Three stepper driver chips in a fan-cooled box need something to carry off their heat: allow 20 W together, a figure still to be measured.

The chips stand upright in a row, 42 mm apart, each 36 mm wide. Their backs share one plane, which is your datum, and face forward. Each is held by two M3 screws, 14.8 mm either side of its middle and 21.4 mm above the deck. The deck has two M3 clearance holes 10 mm in front of the datum, 50 mm either side of the middle chip, with screws from below.

You have 22 mm in front of the datum before the next board, and 56 mm of height. Air enters from the box's sides and moves along the row. Four hundred are needed each year.

Air flows along the row, so the fins should too. That makes the part a constant section in the same direction, which is an extrusion: 6063, sawn to 124 mm, drilled, tapped and anodised. The length covers the three chips' 120 mm with 2 mm over at each end.

The back is 5 mm thick, to spread heat between chips and to hold M3 threads. Six fins, 2 mm thick with 5 mm gaps, reach forward to 20 mm, 2 mm short of the next board. The height is 47 mm. Without its back and underside, the outline gives about 247 mm × 124 mm = 0.03 m² of surface. With an assumed 20 W/m²K in moving air, 20 W warms it by 20 / (0.03 × 20) = 33 K; this is to be tested.

The fins are placed so that the threaded holes for the chip screws, 21.4 mm up, come out in a gap and do not run into a fin. A 5 mm foot takes the two screws from the deck.

The model, in CadQuery:

```python
"""Heat sink."""

import cadquery as cq

SHEET = 0.91
PANEL_T = 1.21
PILLAR_L = 45
DECK_Z = SHEET + PILLAR_L
STANDOFF_L = 8
BOARD_T = 1.6
BOARD_Z = DECK_Z + STANDOFF_L
CHIP_X = (-42, 0, 42)
CHIP_H = 16
CHIP_LIFT = 5
CHIP_SCREWS = (-14.8, 14.8)
SINK_L, SINK_H, SINK_D, SINK_BACK, SINK_FOOT, FIN_T, FINS, SINK_SCREWS = 124, 47, 20, 5, 5, 2, 6, (-50, 50)
CHIP_SCREW_Z = BOARD_Z + BOARD_T + CHIP_LIFT + CHIP_H / 2

SINK_FEET = [(x, -SINK_D / 2) for x in SINK_SCREWS]
SINK_CHIPS = [(x + u, CHIP_SCREW_Z - DECK_Z - PANEL_T) for x in CHIP_X for u in CHIP_SCREWS]


def sink_section():
    """As (y, z): the chips bear on y = 0, the fins point forward."""
    step, corners = (SINK_H - SINK_FOOT) / FINS, [(0, 0), (0, SINK_H)]
    for k in range(FINS):
        z = SINK_H - k * step
        corners += [(-SINK_D, z), (-SINK_D, z - FIN_T), (-SINK_BACK, z - FIN_T), (-SINK_BACK, z - step)]
    return corners + [(-SINK_D, SINK_FOOT), (-SINK_D, 0)]


sink = cq.Workplane("YZ").polyline(sink_section()).close().extrude(SINK_L / 2, both=True)

# Fin roots, then fin tips
sink = sink.edges("|X").filter(lambda e: abs(e.Center().y + SINK_BACK) < 0.01).fillet(1)
sink = (
    sink.edges("|X")
    .filter(lambda e: abs(e.Center().y + SINK_D) < 0.01 and e.Center().z > 0.01)
    .fillet(0.5)
)

# M3 threads, through the foot and through the back
sink = sink.cut(cq.Workplane("XY").pushPoints(SINK_FEET).circle(3 / 2).extrude(SINK_FOOT))
sink = sink.cut(cq.Workplane("XZ").pushPoints(SINK_CHIPS).circle(3 / 2).extrude(SINK_BACK))

result = sink
```
